A bracket is wanted to hold the camera under the nose of a small racing quadcopter, 20,000 a year. Datum: z = 0 at the floor, y = 0 at the craft's middle, nose toward -y.

The camera's lens front is centred at y = -36.9, z = 17.7, looking 15 degrees up. Its board, 15 wide, 12 high and 0.8 thick, starts 11 mm behind the lens front. On the board's back is a metal shield, 12 x 8 x 1.6 mm, starting 0.6 mm above the lower edge. On its front are the lens, 10 mm across, its holder, 9.2 mm wide, and a crystal that reaches 6.4 mm from the middle. Glue may be used on the shield.

The frame gives two bosses with faces at z = 13.5, at x = ±4.6, y = -20.6, for 1.4 mm screws from below. Just ahead of them stands its front wall, 14 mm wide, face at y = -22.37, up to z = 20. Behind the wall, two gussets of the frame hang below z = 13.5, 17.8 mm apart, and the bracket must pass between them. The craft flies into things nose first, so the screws and glue shouldn't take the blow.

A blow on the lens should end in the frame's front wall, so I put a backrest between the camera's shield and that wall. It stands 0.05 mm off the wall, and it is as tall as the shield's top edge, 8.6 mm, to carry all of it but the top 0.45 mm, where the slot's mouth flares.

The camera slides down a slot 15.3 mm wide and 2.73 mm deep. That leaves 0.3 mm of play across the width and in front of the board, and a thin glue line behind the shield. Two lips, 13.2 mm apart, hold the board's edges and leave the lens free. A flared mouth helps the board in.

The part is moulded in ABS, which is stiff and takes glue well. The mould opens along the slot, so the 15 degree tilt costs nothing. A 1.2 mm shelf reaches back under the bosses with two 1.9 mm holes. Gussets at both sides stiffen it, and the screw heads lie in the hollow between them, whose corners are rounded 0.6 mm. Toward its upper edge the hollow's front face leans 1 degree back from the slot's line, so the lower half of the mould draws freely. With that edge 0.2 mm further forward, the face would catch it by 0.09 mm.

The part in CadQuery (millimetres):

```python
"""Camera mount, about the middle of the camera board's lower edge; z runs up the slot, which leans back 15 degrees in the craft. MOUNT places it from the brief's datum."""

from math import radians, tan
import cadquery as cq

DRAFT = 0.6
RIB_Z = 13.5
NOSE_BOSS_X = 4.6
NOSE_BOSS_Y = -20.6
LENS_Y, LENS_Z, CAMERA_TILT = -36.9, 17.7, 15
SENSOR_AT, SENSOR_W, SENSOR_H, SENSOR_T, CAMERA_L = 11, 15, 12, 0.8, 13.4
TRAY_W, TRAY_FRONT, TRAY_RIM, TRAY_GAP = 20, -3.6, 1.2, 13.2
MOUNT_WALL, MOUNT_H, MOUNT_HOLE, MOUNT_FILLET = 1.1, 8.6, 1.9, 0.6
MOUNT_PLAY, GLUE_LINE = 0.3, 0.03  # the camera is glued against the backrest; its play lies at the lips and the sides
SHELF_T, SHELF_END, BACKREST_Y = 1.2, -16.5, -22.42  # in the craft; the backrest bears on the frame's front wall
CAMERA = cq.Location((0, LENS_Y, LENS_Z), (1, 0, 0), -90 - CAMERA_TILT)
MOUNT = cq.Location((CAMERA * cq.Location((0, SENSOR_H / 2, SENSOR_AT + SENSOR_T / 2))).toTuple()[0], (1, 0, 0), -CAMERA_TILT)
SLOT_FRONT, SLOT_BACK = -SENSOR_T / 2 - MOUNT_PLAY, CAMERA_L - SENSOR_AT - SENSOR_T / 2 + GLUE_LINE
SLOT_W = SENSOR_W + MOUNT_PLAY


def in_mount(y, z):
    """Where a point of the craft's middle plane lies in the mount."""
    at = (MOUNT.inverse * cq.Location((0, y, z))).toTuple()[0]
    return at[1], at[2]


def mount_side():
    """The mount from the side, from the foot of its front lips round by the floor, the gusset, the shelf and the backrest."""
    front, tilt = SLOT_FRONT - MOUNT_WALL, radians(CAMERA_TILT)
    corner = in_mount(BACKREST_Y, RIB_Z)
    return [(front - 0.1, -MOUNT_WALL), (SLOT_BACK + MOUNT_WALL + 0.2, -MOUNT_WALL), in_mount(SHELF_END, RIB_Z - SHELF_T), in_mount(SHELF_END - 0.5, RIB_Z),
            corner, (corner[0] - (MOUNT_H - corner[1]) * tan(tilt), MOUNT_H), (front, MOUNT_H)]


def drafted_block(width, length):
    """A block from the mount's underside to its top, narrowing upwards by the draft."""
    return cq.Workplane("XY", origin=(0, 0, -MOUNT_WALL)).rect(width, length).extrude(MOUNT_H + MOUNT_WALL, taper=DRAFT)


def flared_pocket(width, front, back, z, height, angle):
    """A sharp-cornered pocket that widens upwards on all four sides."""
    grow = 2 * height * tan(radians(angle))
    return (
        cq.Workplane("XY", origin=(0, (front + back) / 2, z))
        .rect(width, back - front)
        .workplane(offset=height)
        .rect(width + grow, back - front + grow)
        .loft()
    )


def under_shelf():
    """The hollow between the two gussets, in which the screws' heads lie."""
    foot, end = mount_side()[1:3]
    root = foot[0] + 0.1  # the front face leans back, so that the mould's lower half draws
    return (
        cq.Workplane("YZ")
        .polyline([foot, (end[0], foot[1]), end, (root, end[1] - (end[0] - root) * tan(radians(CAMERA_TILT)))])
        .close()
        .extrude(SLOT_W / 2, both=True)
        .intersect(drafted_block(SLOT_W, 4 * end[0]))
        .edges()
        .filter(lambda edge: edge.Center().z > foot[1] + 0.1 and edge.Center().y < end[0] - 0.1)
        .fillet(MOUNT_FILLET)
    )


def make_camera_mount():
    """The camera slides down between two lips, which hold its board's edges, and a backrest behind its shield."""
    mount = (
        cq.Workplane("YZ")
        .polyline(mount_side())
        .close()
        .extrude(TRAY_W, both=True)
        .intersect(drafted_block(SLOT_W + 2 * MOUNT_WALL + 0.2, 2 * TRAY_W))
    )

    tray_back = SLOT_BACK + MOUNT_WALL
    outline = cq.Sketch().rect(TRAY_W, tray_back - TRAY_FRONT).vertices("<Y").fillet(1.5)
    tray = (
        cq.Workplane("XY", origin=(0, (TRAY_FRONT + tray_back) / 2, -MOUNT_WALL))
        .placeSketch(outline)
        .extrude(MOUNT_WALL + TRAY_RIM, taper=1)
    )

    floor_gap = cq.Workplane("XY").box(TRAY_GAP, -TRAY_FRONT, MOUNT_WALL).translate(
        (0, SLOT_FRONT - MOUNT_WALL + TRAY_FRONT / 2, -MOUNT_WALL / 2)
    )
    hole_y, hole_z = in_mount(NOSE_BOSS_Y, RIB_Z - SHELF_T / 2)
    holes = (
        cq.Workplane("XY", origin=(0, hole_y, hole_z))
        .pushPoints([(side * NOSE_BOSS_X, 0) for side in (1, -1)])
        .circle(MOUNT_HOLE / 2)
        .extrude(SHELF_T, both=True)
    )

    return (
        mount.union(tray)
        .cut(flared_pocket(SLOT_W, SLOT_FRONT, SLOT_BACK, 0, MOUNT_H, DRAFT))
        .cut(flared_pocket(TRAY_GAP, SLOT_FRONT + 2 * TRAY_FRONT, 0, 0, MOUNT_H, DRAFT))
        .cut(flared_pocket(SLOT_W, SLOT_FRONT, SLOT_BACK, MOUNT_H - 0.6, 0.7, 30))  # lead-in
        .cut(floor_gap)
        .cut(under_shelf())
        .cut(holes)
    )


result = make_camera_mount()
```
